A pool cleaner has a springy plastic strap as its bumper, and on it rides a hollow fender that the owner slides between two places; this is one of the fender's two halves, joined round the strap for good. Seen from the fender's centre, the strap is a band 22 mm wide and 3.8 mm thick, with a 4.2 mm wide rib on each face that makes it 10.5 mm thick in all. At both places the crest of each rib has a hollow 0.6 mm deep, cut to a 3 mm radius across the strap. There the strap is straight; between them it bends in the direction of its thickness, to radii of 100, 205 and 115 mm. The halves part in the plane along the strap that splits its width. The fender knocks against steps and ladders, mustn't scratch them and may fill with water. Quantity: 60,000 a year.

A ball has no edge to scratch a liner, and 36 mm gives the 22 mm band cover all round. The wall is 2.2 mm, in injection-moulded PP, which is tough, springy and welds to itself.

The opening follows the strap's section with 0.6 mm of clearance all round, so the ball slides but can't turn on it. The bends set that clearance: the opening's wall surrounds the strap from 12 to 17.6 mm either side of the ball's centre, and in the tightest bend the strap strays by (17.6² - 12²) / (2 x 100) = 0.83 mm over that stretch, against 1.2 mm of play in all. With 0.3 mm all round the play would be only 0.6 mm, and the ball would bind in the 100 and 115 mm bends. Two pins of 2.5 mm stand inside and reach toward the seam, one at each rib. They overlap the rib by just under 0.6 mm, so they drop into its hollows and bend aside when the ball is pushed on. The rib's edge bears on them some 12.5 mm from their roots, which are 2.8 mm thick, and bends them by 0.52 mm there: a strain of 1.5 x 2.8 x 0.52 / 12.5² = 1.4 percent. In the tightest bend the strap bows toward one pin by another 1 mm, which makes about 4 percent. PP stands that for the moment of a push, but the ball mustn't be left there.

One side of the seam has a 1 mm lip and the other the recess for it, so two equal halves fit together and one tool makes both. The core forms the hollow, pins and notches in one draw. The outside has a shallow 4 mm dimple.

The model, in build123d:

```python
"""Ball half."""

from functools import cache
from math import radians, tan
from build123d import *

DRAFT = 1  # degrees, on moulded faces
CORE_DRAFT = 0.6  # in bores and on deep ribs
CEMENT = 0.1  # bond line
PLAY = 0.3  # between mouldings that move or click together
FAR = 150  # reach of a cutter that runs clear of its piece
ON_BASE = (Align.CENTER, Align.CENTER, Align.MIN)
TONGUE_SIZE = (1.2, 1)
STRAP_WIDTH, STRAP_T, STRAP_EDGE_T, STRAP_RIB_H, STRAP_RIB_T = 22, 3.8, 3.4, 10.5, 4.2
BUMPER_D, BUMPER_WALL, BUMPER_DIMPLE = 36, 2.2, (4, 0.5)  # the ball is a fender, open to the water
BUMPER_PLAY = 0.6  # all round the strap, so that the ball passes its bends
DETENT_D = 2.5
DETENT_DEPTH = 0.6


def slope(angle):
    return tan(radians(angle))


DETENT_X = STRAP_RIB_H / 2 - DETENT_DEPTH


def strap_section(plane, grow=0):
    """A flat band with a rib on each face; x is its thickness."""
    tip, edge = STRAP_RIB_H / 2 + grow, STRAP_WIDTH / 2 + grow
    root, side, rib = STRAP_T / 2 + grow, STRAP_EDGE_T / 2 + grow, STRAP_RIB_T / 2 + grow
    with BuildSketch(plane) as section:
        with BuildLine():
            for way in (-1, 1):
                flank = [(way * side, edge - side), (way * root, rib + CEMENT), (way * (tip - rib * slope(2 * DRAFT)), rib)]
                Polyline(*flank, (way * tip, 0), *[(x, -y) for x, y in flank[::-1]])
                ThreePointArc((side, way * (edge - side)), (0, way * edge), (-side, way * (edge - side)))
        make_face()
        fillet([v for v in section.vertices() if abs(abs(v.X) - root) < 0.01], 0.8 - grow)
    return section.sketch


@cache
def ball_half_room():
    radius = BUMPER_D / 2 - BUMPER_WALL
    with BuildPart() as room:
        Sphere(radius, rotation=(0, 90, 0))
        extrude(strap_section(Plane.XY, BUMPER_PLAY), BUMPER_D / 2 + 1, both=True)
        with Locations([Location((side * (DETENT_X + DETENT_D / 2 + CEMENT / 4), PLAY / 2, 0), (-90, 0, 0)) for side in (-1, 1)]):
            Cone(DETENT_D / 2, DETENT_D / 2 + radius * slope(CORE_DRAFT), radius, align=ON_BASE, mode=Mode.SUBTRACT)
    return room.part


def ball_step(side, grow):
    """The step on one side of the ball's seam: a lip, or grown, the recess for it."""
    # It is drawn as welded, without the 0.3 mm that the ultrasonic shear joint melts away
    radius = BUMPER_D / 2 - BUMPER_WALL
    with BuildPart() as step:
        with BuildSketch(Plane.XZ):
            Circle(radius + BUMPER_WALL / 2 + grow)
            Circle(radius - 5 * grow, mode=Mode.SUBTRACT)
            with Locations((side * (FAR / 2 + STRAP_RIB_H - grow), 0)):
                Rectangle(FAR, FAR, mode=Mode.INTERSECT)
        extrude(amount=side * (TONGUE_SIZE[1] + grow))
    return step.part


@cache
def make_ball_half():
    with BuildPart() as half:
        Sphere(BUMPER_D / 2, rotation=(0, 90, 0))
        split(bisect_by=Plane.XZ, keep=Keep.BOTTOM)
        add(ball_half_room(), mode=Mode.SUBTRACT)
        with Locations(Location((0, BUMPER_D / 2 - BUMPER_DIMPLE[1], 0), (-90, 0, 0))):
            Cone(BUMPER_DIMPLE[0] / 2 - PLAY, BUMPER_DIMPLE[0] / 2, BUMPER_DIMPLE[1], align=ON_BASE, mode=Mode.SUBTRACT)
        add(ball_step(1, 0))
        add(ball_step(-1, CEMENT / 2), mode=Mode.SUBTRACT)
    return half.part


result = make_ball_half()
```
